- 2,000 a year are needed of this housing, which holds the posts for a controller's front panel cable and guides the plug.
- Datum: centre of the post grid, on the board's surface; X runs along the rows.
- Posts: 2 x 13, 0.64 mm square, 2.54 mm grid, tips 8.7 mm above the board. Post 1 is at (-15.24, -1.27) and must be marked.
- Plug: ribbon type to IEC 60603-13, from above. It needs a room at least 6.4 wide and 38 long, about 6 mm of free post, and a key slot 4.0 to 4.5 wide at the middle of the -Y side.
- Load: 26 N downwards as the plug goes in.
- Room: a screw's free zone starts at Y = -5.8; the board ends at Y = 7.9.
- Soldered, then washed: water must get out from inside and underneath. UL 94 V-0. Air 0 to 50 °C.

A plug put on reversed or one row off would cross the panel's wiring, so the housing is a full shroud with a key slot. It is injection moulded in PBT-GF30 V0, which is stiff and stands the heat of soldering.

It measures 40.6 x 8.8 mm, 9.2 mm over three small ribs, and is 9.3 mm high. Walls of 1.15 mm leave a room of 38.3 x 6.5 mm. The floor is 2.6 mm above the board, which leaves 6.1 mm of free post; the rim stands 0.6 mm above the tips.

The key slot is 4.1 mm wide. It starts 1.4 mm above the board, below the floor, so it also drains the room. Feet at both ends lift the rest by 0.4 mm for washing.

The post holes are 0.60 mm square and grip the 0.64 mm posts. An arrow 0.15 mm deep marks post 1. The rim also has two notches.

CAD program (FreeCAD, mm):

```python
"""Panel header."""

import math

import FreeCAD as App
import Part
from FreeCAD import Vector

PITCH = 2.54
POST = 0.64
GRIP = 0.04
RIBBON_W, RIBBON_H, RIBBON_END, RIBBON_WALL, RIBBON_FLOOR = 8.8, 9.3, 5.05, 1.15, 2.6
RIBBON_POST_H, FOOT_H, FOOT_L = 8.7, 0.4, 2
KEY_W, KEY_Z = 4.1, 1.4
RIB_W, RIB_T, RIB_INSET = 1.1, 0.4, 2.6
NOTCH_W, NOTCH_H = 2.2, 1.4
ARROW, ARROW_DEEP = 2.8, 0.15
COLUMNS, ROWS = 13, 2


def box(length, width, height, x, y, z):
    """A box centred on x and y, standing on z."""
    return Part.makeBox(length, width, height, Vector(x - length / 2, y - width / 2, z))


def make_posts(height, less=0):
    side = POST - less
    return [
        box(side, side, height, (i - (COLUMNS - 1) / 2) * PITCH, (j - (ROWS - 1) / 2) * PITCH, 0)
        for i in range(COLUMNS)
        for j in range(ROWS)
    ]


first = -(COLUMNS - 1) / 2 * PITCH
length, posts = 2 * (RIBBON_END - first), make_posts(RIBBON_POST_H, GRIP)
key_wall = (RIBBON_WALL - RIBBON_W) / 2
inner_w = RIBBON_W - 2 * RIBBON_WALL

shroud = box(length, RIBBON_W, RIBBON_H - FOOT_H, 0, 0, FOOT_H)
feet = [box(FOOT_L, inner_w, FOOT_H, side * (length - FOOT_L) / 2, 0, 0) for side in (-1, 1)]
ribs = [
    box(RIB_W, RIB_T, RIBBON_H - FOOT_H, k * (length / 2 - RIB_INSET), (RIBBON_W + RIB_T) / 2, FOOT_H)
    for k in (-1, 0, 1)
]
shroud = shroud.multiFuse(feet + ribs).removeSplitter()

cavity = box(length - 2 * RIBBON_WALL, inner_w, RIBBON_H, 0, 0, RIBBON_FLOOR)
key_slot = box(KEY_W, RIBBON_WALL, RIBBON_H, 0, key_wall, KEY_Z)
rim_notches = [
    box(NOTCH_W, RIBBON_WALL, NOTCH_H, x, key_wall, RIBBON_H - NOTCH_H)
    for x in (first + 1.5 * PITCH, -first - PITCH / 2)
]

# moulded arrow at post 1
arrow_z = RIBBON_H - ARROW / 2  # centroid of the triangle
arrow_r = ARROW / math.sqrt(3)
front = -RIBBON_W / 2
tip = Vector(first, front, arrow_z - arrow_r)
left = Vector(first - ARROW / 2, front, arrow_z + arrow_r / 2)
right = Vector(first + ARROW / 2, front, arrow_z + arrow_r / 2)
arrow = Part.Face(Part.makePolygon([tip, right, left, tip])).extrude(Vector(0, ARROW_DEEP, 0))

for tool in [cavity, key_slot] + rim_notches + [arrow]:
    shroud = shroud.cut(tool)
shroud = shroud.cut(posts)

result = shroud.removeSplitter()
Part.show(result)
```
